On our tracked carrier a rail each side holds up the battery and the customer's load. Please design the left one; we need 300 a year.

Take x rearward from the sprocket axis and y outward from the machine's centreline. The rail lies across two 40 mm square cross tubes, centred at x 440 and 702, with level tops. The battery box is 350 mm wide and spans x 610 to 925. It has M6 studs pointing down at x 640 and 890, y 160, with nuts underneath. To take it out, people lift the front first, so the rear stud has to swing free.

Two load pads, 30 mm square and threaded M10, are welded on top at x 362 and 518, y 158. Bolts may come through them. Each carries 250 N on the level and up to 810 N on a 30 degree bank, and the battery weighs about 25 kg.

The load pads sit either side of the front tube, so the rail has to work as a short cantilever. A folded angle, 40 x 40 in 4 mm S235, is stiff enough and also fences the battery in. At the front pad, 810 N x 58 mm from the tube's edge is 47 N m, about 30 MPa in bending. The pad also sits 22 mm inboard of the upright's mid-thickness, so it twists the open angle with 810 N x 22 mm, or 18 N m: about 45 MPa in shear. Together that is about 84 MPa against a yield of 235, which leaves a factor of 2.8 for bumps.

The flat leg lies on the tubes. The upright stands outboard, its inner face 178 mm from the centreline, which leaves the battery 3 mm of side play. The rail runs from x 345 to 920.

Holes are lasered before folding: 11 mm under each pad so an M10 bolt can pass, 8 mm for the front stud, and a 20 x 7 mm slot lengthwise for the rear one. In a round hole that stud would jam as the box tilts.

The model, in FreeCAD:

```python
"""Left rail."""

import math

import FreeCAD as App
import Part
from FreeCAD import Vector

LEFT, RIGHT = -1, 1
SIDES = (LEFT, RIGHT)
RAIL, RAIL_T, RAIL_BEND, RAIL_FRONT, RAIL_REAR = 40, 4, 4, 345, 920  # angles under the load and the battery
RAIL_Y = 182
STUD_X, STUD_Y, STUD_HOLE, STUD_SLOT = (640, 890), 160, 8, (20, 7)  # the rear studs stand in slots, and swing clear as the battery is lifted by its front
LOAD_X, LOAD_Y, LOAD_SPAN = 440, 158, 156  # four M10 pads for the posts of the buyer's load bed
LOAD_HOLE = 11
LOAD_PAD_X = [LOAD_X + s * LOAD_SPAN / 2 for s in SIDES]


def bent_angle(foot, height, t, r, x):
    """Section of a bent L with its outer corner at the origin, in the YZ plane at x."""
    c = r + t  # both bend radii share this centre
    outer = c - (r + t) * math.sqrt(0.5)
    inner = c - r * math.sqrt(0.5)
    edges = [
        Part.LineSegment(Vector(x, 0, height), Vector(x, 0, c)),
        Part.Arc(Vector(x, 0, c), Vector(x, outer, outer), Vector(x, c, 0)),
        Part.LineSegment(Vector(x, c, 0), Vector(x, foot, 0)),
        Part.LineSegment(Vector(x, foot, 0), Vector(x, foot, t)),
        Part.LineSegment(Vector(x, foot, t), Vector(x, c, t)),
        Part.Arc(Vector(x, c, t), Vector(x, inner, inner), Vector(x, t, c)),
        Part.LineSegment(Vector(x, t, c), Vector(x, t, height)),
        Part.LineSegment(Vector(x, t, height), Vector(x, 0, height)),
    ]
    return Part.Face(Part.Wire([e.toShape() for e in edges]))


def slot(x, y, length, width, depth):
    """A slot along X, centred on x, y, from z = 0 up."""
    r = width / 2
    a = length / 2 - r
    edges = [
        Part.LineSegment(Vector(x - a, y - r, 0), Vector(x + a, y - r, 0)),
        Part.Arc(Vector(x + a, y - r, 0), Vector(x + a + r, y, 0), Vector(x + a, y + r, 0)),
        Part.LineSegment(Vector(x + a, y + r, 0), Vector(x - a, y + r, 0)),
        Part.Arc(Vector(x - a, y + r, 0), Vector(x - a - r, y, 0), Vector(x - a, y - r, 0)),
    ]
    return Part.Face(Part.Wire([e.toShape() for e in edges])).extrude(Vector(0, 0, depth))


def rail_holes():
    """In the left rail's foot; y is measured from the outside of its upright."""
    holes = [Part.makeCylinder(LOAD_HOLE / 2, RAIL_T, Vector(x, RAIL_Y - LOAD_Y, 0)) for x in LOAD_PAD_X]
    holes.append(Part.makeCylinder(STUD_HOLE / 2, RAIL_T, Vector(STUD_X[0], RAIL_Y - STUD_Y, 0)))
    holes.append(slot(STUD_X[1], RAIL_Y - STUD_Y, *STUD_SLOT, RAIL_T))
    return holes


rail = bent_angle(RAIL, RAIL, RAIL_T, RAIL_BEND, RAIL_FRONT).extrude(Vector(RAIL_REAR - RAIL_FRONT, 0, 0))
rail = rail.cut(rail_holes())

result = rail
Part.show(result)
```
